- Job: one of two upright plates under a 2.3 t tracked crane. They hold the guides in which both track frames slide sideways.
- Datum: plate's middle, fore and aft; heights from the ground.
- Above: chassis underside at 256 mm. The plates' inner faces are 180 mm apart.
- Guides: four square sleeves, 76.2 mm outside, pass through at 101 and 183 mm ahead and behind, centred at 165 mm.
- A 58 mm cylinder passes through 31 mm ahead, at 165 mm.
- A second cylinder is pinned to the inner face 31 mm behind. Its two lugs are 52 mm wide and reach up to 186 mm. Its upright pin, 31 mm over the head, is lifted 52 mm and leaves sideways through this plate.
- Loads: 14 kN up at a sleeve, double when rocking; 41 kN across the plate at the lugs.
- Room: at least 90 mm ground clearance; outer face within 120 mm of the crane's middle, where the rubber tracks come when they are drawn in.
- Mud and water. 300 a year.

The plate must hold four sleeves in line and take a cylinder's thrust across its face. I cut it by laser from 19 mm S355 and weld it to the chassis and sleeves.

The sleeves stand in pairs only 5.8 mm apart, too little for a useful rib, so each pair shares one window with 0.3 mm of play. The passing cylinder's hole, 62 mm wide, opens into the front window for the same reason.

The lugs stand close to the rear sleeves, which take most of their thrust. At the notch's edge the plate is 81 mm high and sees at most 41 kN × 18 mm = 740 N m: 740,000/4,900 mm³ = 151 MPa.

A notch from the top edge down to the upper lug lets the pin out. It is 36 mm wide at its foot and leaves about 18 mm of steel beside the cylinder's hole.

The lower edge is at 105 mm, with rounded corners that ride over rubble. The windows are symmetrical about the middle and the cylinders lie 31 mm either side of it, so one part turned end for end serves both.

The model, in CadQuery:

```python
"""Keel plate. One gauge cylinder passes through it; the other's pin goes in through the notch. The right one is turned end for end.

Drawn flat, with its inner face on z = 0: x runs aft from the crane's slewing axis, so that the plate's middle is at x = -358; y is the height from the ground."""

import cadquery as cq

T8 = 7.94
T19 = 19.05
BEAM_Z = 165
SLEEVE = 76.2
BEAM_Y = {1: (-541, -257), -1: (-459, -175)}
GAUGE_Y = {1: -389, -1: -327}
GAUGE_TUBE = 58
KEEL_Y = sum(GAUGE_Y.values()) / 2
KEEL_HALF = 246
KEEL_LOW = 105
SOLE = 256
SMALL = dict(pitch=90, rim=98, width=13, bush=10, rope=6)
TOP_SHEAVE_X = 6.7
LUG_IN = TOP_SHEAVE_X + SMALL["width"] / 2 + 0.3

y, sill = GAUGE_Y[-1], BEAM_Z + LUG_IN + T8

sleeves = (
    cq.Workplane("XY")
    .pushPoints([((a + b) / 2, BEAM_Z) for a, b in zip(*BEAM_Y.values())])
    .rect(BEAM_Y[-1][0] - BEAM_Y[1][0] + SLEEVE + 0.3, SLEEVE + 0.3)
    .extrude(T19)
    .edges("|Z")
    .fillet(9)
)

notch = (
    cq.Workplane("XY")
    .polyline([(y + 18, SOLE), (y + 18, sill), (y - 18, sill), (y - 50, SOLE)])
    .close()
    .extrude(T19)
    .edges("|Z")
    .edges("<Y")
    .fillet(5)
)

r = GAUGE_TUBE / 2 + 2
cylinder = (
    cq.Workplane("XY")
    .center((BEAM_Y[-1][0] + GAUGE_Y[1]) / 2, BEAM_Z)
    .slot2D(GAUGE_Y[1] - BEAM_Y[-1][0] + 2 * r, 2 * r)
    .extrude(T19)
)

result = (
    cq.Workplane("XY", origin=(KEEL_Y - KEEL_HALF, KEEL_LOW, 0))
    .box(2 * KEEL_HALF, SOLE - KEEL_LOW, T19, centered=False)
    .edges("|Z")
    .edges("<Y")
    .fillet(20)
    .cut(notch)
    .cut(sleeves)
    .cut(cylinder)
)
```
